Needed: the front cross-member at the top of a cart's conveyor frame, 100 a year, for indoor use. x is from the middle, y outwards from the inner face of the posts' front legs, and depth down from the conveyor's seat.
- The posts are angles with 4 mm legs and a 7 mm root radius. Their side legs are 584 mm apart inside, and their tops end 6.5 mm down.
- The conveyor's end rail sits on top, out to y 22. M6 screws at x ±67, ±228 and ±268, y 13. It brings 450 N.
- A lamp pole on a 120 × 34 mm foot stands on top, 124 mm to one side, y 41. M6 screws 45 mm either side of it. Its lead goes down the pole and back into the frame 32 mm down.
- The pole may be knocked with 100 N, 354 mm above the seat.
- A cabinet's roof lip, 52 to 72 mm down, stands at y 1 and must find a stop behind it.

The beam has to hang between posts and also offer a shelf outside them for rail and pole. An L folded from 3 mm S235 does both: a 65 mm web against the inside of the posts, and a 61 mm flange pointing outwards over their tops.

The web reaches 13 mm below the top of the cabinet's lip, so the lip bears on it. As a beam it is lightly loaded: 450 × 584 / 8 = 33 N m, about 16 MPa on the web alone.

The pole decides the thickness. A knock gives 100 × 354 = 35 N m. On the 93 mm of flange left between the holes under the foot, that is about 254 MPa, over the yield of 235 MPa. It would take 4 mm more flange at each end of the foot to come back to yield. The flange beyond the foot shares the load, but this is the point to test.

Web and bend are cut back 7.5 mm at each end to clear the posts' root radius. The flange keeps its length, with 10 mm outer corners. Two 14 mm bushing holes pass the lead.

The model, in FreeCAD:

```python
"""Front beam. y runs inwards from the web's inner face, which lies 3 mm inside the posts' front legs; z runs up from the conveyor's seat."""

import math

import FreeCAD as App
import Part
from FreeCAD import Vector

SHEET = 3
RELIEF = 2
CLEAR = {3: 3.4, 4: 4.5, 5: 5.5, 6: 6.6, 8: 9}  # ISO 273 medium
BUSHING_HOLE = 14
SIDES = (-1, 1)
DECK_L = 900
FRAME_X, FRAME_Y, TOP_Z, BEAM_H = 296, 4, 772, 65
POST_T = 4
END_BEAM_Y = FRAME_Y + POST_T + SHEET
END_BEAM_TOP = 61
END_BEAM_CORNER = 10
POST_ROOT = 7  # root radius of the angle, EN 10056-1
RAIL_SCREW_X, RAIL_SCREW_Y = (-268, -228, -67, 67, 228, 268), -5
TOWER_X = -124
TOWER_Y = 933
POLE_SCREW = 45
TOWER_LEAD_Z = 740


def folded(x, width, height, t):
    """The section of folded sheet, with its outer corner on the x axis."""
    outer = 2 * t
    mid_outer = -outer + outer * math.sqrt(0.5)
    mid_inner = -outer + t * math.sqrt(0.5)
    a = Vector(x, 0, -height)
    b = Vector(x, 0, -outer)
    c = Vector(x, -outer, 0)
    d = Vector(x, -width, 0)
    e = Vector(x, -width, -t)
    f = Vector(x, -outer, -t)
    g = Vector(x, -t, -outer)
    h = Vector(x, -t, -height)
    edges = [
        Part.LineSegment(a, b).toShape(),
        Part.Arc(b, Vector(x, mid_outer, mid_outer), c).toShape(),
        Part.LineSegment(c, d).toShape(),
        Part.LineSegment(d, e).toShape(),
        Part.LineSegment(e, f).toShape(),
        Part.Arc(f, Vector(x, mid_inner, mid_inner), g).toShape(),
        Part.LineSegment(g, h).toShape(),
        Part.LineSegment(h, a).toShape(),
    ]
    return Part.Face(Part.Wire(edges))


def slab(x0, x1, y0, y1, z0, z1):
    corner = Vector(min(x0, x1), min(y0, y1), min(z0, z1))
    return Part.makeBox(abs(x1 - x0), abs(y1 - y0), abs(z1 - z0), corner)


def holes(shape, points, d, axis, reach=12):
    """Through holes in the wall that lies at the points."""
    for point in points:
        shape = shape.cut(Part.makeCylinder(d / 2, 2 * reach, point - axis * reach, axis))
    return shape


def end_beam():
    """Laps the inside of the posts, clear of their root radius; its top leg points outward and carries a rail."""
    x = FRAME_X - POST_T - 0.5
    p = folded(-x, END_BEAM_TOP, BEAM_H, SHEET).extrude(Vector(2 * x, 0, 0))
    corners = [
        e for e in p.Edges
        if abs(e.CenterOfMass.y + END_BEAM_TOP) < 0.01 and abs(abs(e.CenterOfMass.x) - x) < 0.01
    ]
    p = p.makeFillet(END_BEAM_CORNER, corners)
    for s in SIDES:
        p = p.cut(slab(s * (x - POST_ROOT - 0.5), s * x, -2 * SHEET - RELIEF, 0, -BEAM_H, 0))
    return holes(p, [Vector(x, RAIL_SCREW_Y - END_BEAM_Y, 0) for x in RAIL_SCREW_X], CLEAR[6], Vector(0, 0, 1))


x, y = -TOWER_X, DECK_L - END_BEAM_Y - TOWER_Y
p = end_beam()
p = holes(p, [Vector(x + s * POLE_SCREW, y, 0) for s in SIDES], CLEAR[6], Vector(0, 0, 1))
p = holes(p, [Vector(x, y, 0)], BUSHING_HOLE, Vector(0, 0, 1))
p = holes(p, [Vector(x, 0, TOWER_LEAD_Z - TOP_Z)], BUSHING_HOLE, Vector(0, 1, 0))  # the tower's lead

result = p
Part.show(result)
```
